- Job: the left tail fin of a toy jet quadcopter. It is there for looks and doesn't steer.
- Datum: middle of the four rotors, x to the left wing, y aft, z from the floor.
- Seat on the body: flat at z 43, 6 mm wide, centred on x 37, from y 29 to 94.
- Slot in the seat: 3.75 × 24.15 mm, 8.3 mm deep, vertical, centred on y 54.
- It leans outward by about 28°, as on the fighter it suggests.
- Air must reach two 59 mm rotor openings freely, at (52, 0) and (0, 59).
- Nothing may stand higher than z 105.
- The craft lands upside down when a flip fails, so the fin gets bent and must spring back.
- Needed: 100,000 a year.

The fin hits the floor first after a failed flip, so it has to bend without breaking. I mould it in EVA foam in a heated two-part tool.

It rises 49.5 mm from its seat, to z 92.5, and leans out by 28.5°. That lean carries it toward the side rotor's opening, so the leading edge sweeps back from y 29.5 at the root to y 52 at the tip and stays behind the opening. The root stands outboard of the tail opening.

Measured level, the section tapers from 4.8 mm at the root to 2.6 mm at the tip, which keeps the bending root thickest. Both edges are bevelled to 2 mm rather than to a feather, so the foam can fill them.

The tab is 3.6 × 24 mm and 8 mm long. It stands upright although the blade leans, so the fin drops straight into its slot, with 0.15 mm left for glue. Panel lines are moulded 0.35 mm deep on both faces, which is 0.4 mm measured level.

The model, in FreeCAD:

```python
"""Left fin. Its origin lies at x 37, y 0, z 43 of the craft, level with the seat; the axes run the craft's way."""

import math
import FreeCAD as App
import Part
from FreeCAD import Vector

DRAFT = 1
LINE_W = 1
FIN_CANT = 28.5
FIN_ROWS = [(0, 29.5, 90, 4.8), (45.5, 47, 69.5, 4), (48.5, 49.5, 67.5, 3.8), (49.5, 52, 65, 2.6)]  # height, leading and trailing edge, thickness
FIN_EDGE, FIN_BEVEL = 2, 3
FIN_LINES = [[(56.5, 41), (61.5, 19), (66, 14), (73, 14)], [(63.5, 45), (82, 3.5)], [(51, 43), (37, 3.5)]]  # y, height
TAB_Y, TAB_L, TAB_T, TAB_DEEP = 54, 24, 3.6, 8


def lean(height, draft=DRAFT):
    return abs(height) * math.tan(math.radians(draft))


def outline(corners):
    """A closed wire round the corners, each a single point or the start, middle and end of an arc."""
    edges = []
    for corner, following in zip(corners, corners[1:] + corners[:1]):
        if len(corner) == 3:
            edges.append(Part.Arc(*corner).toShape())
        edges.append(Part.makeLine(corner[-1], following[0]))
    return Part.Wire(edges)


def slab(w, l, r, z0, z1, at=(0, 0), draft=DRAFT):
    """A rounded block, w x l at z0, that narrows by its draft toward z1."""
    sections = []
    for z, inset in ((z0, 0), (z1, lean(z1 - z0, draft))):
        radius = max(r - inset, 0.1)
        dx, dy = w / 2 - inset - radius, l / 2 - inset - radius
        corners = []
        for sx, sy, start in ((1, 1, 0), (-1, 1, 90), (-1, -1, 180), (1, -1, 270)):
            centre = Vector(at[0] + sx * dx, at[1] + sy * dy, z)
            angles = [math.radians(start + turn) for turn in (0, 45, 90)]
            corners.append([centre + Vector(math.cos(a), math.sin(a), 0) * radius for a in angles])
        sections.append(outline(corners))
    return Part.makeLoft(sections, True, True)


def strokes(lines, width):
    """Round-ended strokes along the lines, as flat faces."""
    faces = []
    for line in lines:
        # there and back along the line, keeping half the width to the right
        path = [Vector(x, y, 0) for x, y in line + line[-2:0:-1]]
        corners = []
        for i, point in enumerate(path):
            before = (point - path[i - 1]).normalize()
            after = (path[(i + 1) % len(path)] - point).normalize()
            right_before = before.cross(Vector(0, 0, 1))
            right_after = after.cross(Vector(0, 0, 1))
            if before.cross(after).z > -1e-9:  # an end or the outside of a bend
                middle = (before - after).normalize()
                corners.append([point + d * (width / 2) for d in (right_before, middle, right_after)])
            else:
                reach = width / 2 / (1 + right_before.dot(right_after))
                corners.append([point + (right_before + right_after) * reach])
        faces.append(Part.Face(outline(corners)))
    return Part.makeCompound(faces)


def fin_section(height, lead, trail, thick):
    """A level cut through the left fin."""
    x, edge = height * math.tan(math.radians(FIN_CANT)), FIN_EDGE / 2
    side = [(edge, lead), (thick / 2, lead + FIN_BEVEL), (thick / 2, trail - FIN_BEVEL), (edge, trail)]
    points = [Vector(x + dx, y, height) for dx, y in side] + [Vector(x - dx, y, height) for dx, y in reversed(side)]
    return Part.makePolygon(points + points[:1])


def make_left_fin():
    blade = Part.makeLoft([fin_section(*row) for row in FIN_ROWS], True, True)
    cant = math.radians(FIN_CANT)
    middle = App.Rotation(
        Vector(0, 1, 0),
        Vector(math.sin(cant), 0, math.cos(cant)),
        Vector(math.cos(cant), 0, -math.sin(cant)),
        "XYZ",
    )
    lines = strokes([[(y, height / math.cos(cant)) for y, height in line] for line in FIN_LINES], LINE_W)
    lines.Placement = App.Placement(Vector(0, 0, 0), middle)
    fin = blade
    for side in (1, -1):
        grooves = lines.extrude(Vector(side * 6, 0, 0))
        fin = fin.cut(grooves.cut(blade.translated(Vector(-side * 0.4, 0, 0))))
    return fin.fuse(slab(TAB_T, TAB_L, 1.2, 0, -TAB_DEEP, (0, TAB_Y), 1.5))


result = make_left_fin()
Part.show(result)
```
